- Closes the step between a vacuum filtration unit's drain tube and its side plate. It carries the tube, stops it rolling and takes a screwed cap.
- Datum: the plate's inner face.
- Tube: stainless, 32 mm outside, 28 mm bore, ending 16 mm inboard. The joint must be permanent and vacuum-tight.
- Plate: 10 mm thick, with a 26 mm hole that has two flats 23 mm apart and 3.5 mm corner radii.
- Cap: bears on the plate's outer face. Its M14x1.5 thread runs from 7 mm outboard to 5.5 mm inboard. Its 11.4 mm nose ends 13 mm inboard, with a 9 x 1.5 mm O-ring in a 9.1 mm groove, 9.5 to 11.5 mm inboard.
- Loads: cap tightened to 20 N m; 5.4 N m of roll; 100 kPa vacuum.
- Rinse water must run out when the unit is tipped toward its outlet, where the cap is a hose barb with a 6 mm bore. Steam at 121 °C.
- 2,000 a year.

The cap has to clamp the plate and not bottom on the boss. The keyed end is therefore 9.2 mm long in a 10 mm plate. It is 25.8 mm across with flats 22.8 mm apart, 0.2 mm under the hole, and takes the roll.

I turn the boss from 304 bar, mill the flats and TIG-weld it to the tube. A 32 mm collar, 16 mm long, forms the shoulder for the plate and keeps the thread and its relief 9 mm from the seam. A 1 mm plug of 27.7 mm centres the butt joint and melts into the weld.

The M14 thread engages the cap over 11 mm. Inboard of it, an 11.5 mm bore squeezes the O-ring from 1.5 to 1.2 mm, or 20%, so the thread stays dry. A 1 mm ramp leads the ring in. Past this bore a cone opens to 26 mm at the tube, so that little water stays behind when the unit is tipped.

The part in build123d (millimetres):

```python
"""End boss."""

from build123d import *

EDGE = 0.5  # how far the O-ring's lead-in widens the seal bore on each side
SEAL_RAMP = 1  # length of the lead-in of a bore that takes an O-ring
KEY_D, KEY_AF, KEY_R, KEY_PLAY, KEY_L = 26, 23, 3.5, 0.2, 9.2  # flats keep the tube from rolling
TUBE_D = 32
BOSS_COLLAR, PLUG_D, PLUG_L, PLUG_MOUTH = 16, 27.7, 1, 26  # the plug only centres a butt weld, and melts into it
GLAND_D, GLAND_FROM, GLAND_TO, BOSS_RELIEF_D = 11.5, -7, -13, 14.4  # the cap seals inboard of its thread, which stays dry
STUD_D = 14
STUD_RELIEF = 3


def disc(d, z0, z1, mode=Mode.ADD):
    """A cylinder on the z axis."""
    with Locations((0, 0, (z0 + z1) / 2)):
        Cylinder(d / 2, abs(z1 - z0), mode=mode)


def bore(d, z0, z1):
    disc(d, z0, z1, Mode.SUBTRACT)


def turned(*corners, mode=Mode.ADD):
    """Revolves an outline of (diameter, z) corners, closed along the z axis."""
    closed = [(0, corners[0][1]), *corners, (0, corners[-1][1])]
    revolve(Face(Wire.make_polygon([(d / 2, 0, z) for d, z in closed])), Axis.Z, mode=mode)


def keyed(d, across_flats, corner=0):
    """A circle with two flats, square to x."""
    with BuildSketch() as outline:
        Circle(d / 2)
        Rectangle(across_flats, 2 * d, mode=Mode.INTERSECT)
        if corner:
            fillet(outline.vertices(), corner)
    return outline.sketch


with BuildPart() as boss:
    inner_end = -BOSS_COLLAR - PLUG_L
    disc(PLUG_D, inner_end, -BOSS_COLLAR)
    disc(TUBE_D, -BOSS_COLLAR, 0)
    extrude(keyed(KEY_D - KEY_PLAY, KEY_AF - KEY_PLAY, KEY_R), KEY_L)
    bore(STUD_D, GLAND_FROM, KEY_L)
    bore(BOSS_RELIEF_D, GLAND_FROM, GLAND_FROM + STUD_RELIEF)
    # The cone empties the tube when the unit is tipped toward the barb.
    turned((PLUG_MOUTH, inner_end), (GLAND_D, GLAND_TO), (GLAND_D, GLAND_FROM - SEAL_RAMP), (GLAND_D + 2 * EDGE, GLAND_FROM), mode=Mode.SUBTRACT)

result = boss.part
```
